On the roof of a solvent fume cabinet, this bracket holds a pulley, 54 mm across and 8 mm wide, that turns a window's 2 mm cable from vertical to level and rearward. Measured from the pulley's centre, the roof's upper face (10 mm PP) lies 35 mm below, and the pulley's sleeve ends in a flat face 6.2 mm to the outside, held by an M6 screw; the roof is cut away from 17 mm outside the pulley's middle plane inward, and from its axis forward, and is free as far as 74 mm outside, 42 mm in front and 50 mm behind. The cable must stay in its groove when slack, and pulls with 92 N both down and rearward if its twin breaks; each machine has one bracket at the left and one at the right, so 60 are needed a year.

One strip of 2 mm stainless 304, laser-cut and bent twice, makes foot, upright and cable guard. It needs no coating that solvent could lift.

The foot points outward, away from the cut-out. Its two screw holes lie 24 mm from the upright's inner face, which puts them 13 mm beyond the cut-out's edge, in solid roof. They are 24 mm apart along the cable's run: the rearward pull of 92 N at 35 mm height then loads the front screw with at most 92 x 35/24 = 134 N. The downward pull, 17 mm inside the cut-out's edge, adds 92 x 17/13/2 = 60 N; an M5 carries both easily.

At the top a lip reaches 10 mm inward over the pulley's groove. It passes 1 mm above the rim, so the 2 mm cable can't climb out.

The 44 mm wide strip is symmetrical front to back. Turned half round, the same piece serves the other side.

CAD program (CadQuery, mm):

```python
"""Front bracket. Its lip keeps the cable in the groove.

The origin is on the roof's upper face, in the plane of the upright's inner face:
35 below the pulley's centre and 6.2 outside it. x points outward, z up.
"""

import cadquery as cq

CLEAR = {3: 3.4, 4: 4.5, 5: 5.5, 6: 6.6, 12: 13, 3.5: 4, 4.2: 4.6, 4.8: 5.5}  # clearance holes by screw size
PULLEY_R = 25
PULLEY_UP = 35
BRACKET_T = 2
MID = BRACKET_T / 2
LIP_R = PULLEY_R + 4
LIP_BOTTOM = PULLEY_UP + LIP_R - MID
LIP_TOP = PULLEY_UP + LIP_R + MID
FRONT_BRACKET_OUTLINE = [
    (34, 0),
    (0, 0),
    (0, LIP_BOTTOM),
    (-10, LIP_BOTTOM),
    (-10, LIP_TOP),
    (BRACKET_T, LIP_TOP),
    (BRACKET_T, BRACKET_T),
    (34, BRACKET_T),
]
FRONT_FEET = [(24, -12), (24, 12)]

# bends: inside radius BRACKET_T, outside radius 2 * BRACKET_T
inside_bends = cq.selectors.NearestToPointSelector(
    (BRACKET_T, 0, BRACKET_T)
) + cq.selectors.NearestToPointSelector((0, 0, LIP_BOTTOM))
outside_bends = cq.selectors.NearestToPointSelector(
    (0, 0, 0)
) + cq.selectors.NearestToPointSelector((BRACKET_T, 0, LIP_TOP))

bracket = (
    cq.Workplane("XZ")
    .polyline(FRONT_BRACKET_OUTLINE)
    .close()
    .extrude(44 / 2, both=True)
    .edges(inside_bends)
    .fillet(BRACKET_T)
    .edges(outside_bends)
    .fillet(2 * BRACKET_T)
)

foot_holes = cq.Workplane("XY").pushPoints(FRONT_FEET).circle(CLEAR[5] / 2).extrude(BRACKET_T)
pulley_hole = cq.Workplane("YZ").center(0, PULLEY_UP).circle(CLEAR[6] / 2).extrude(BRACKET_T)

result = bracket.cut(foot_holes).cut(pulley_hole)
```
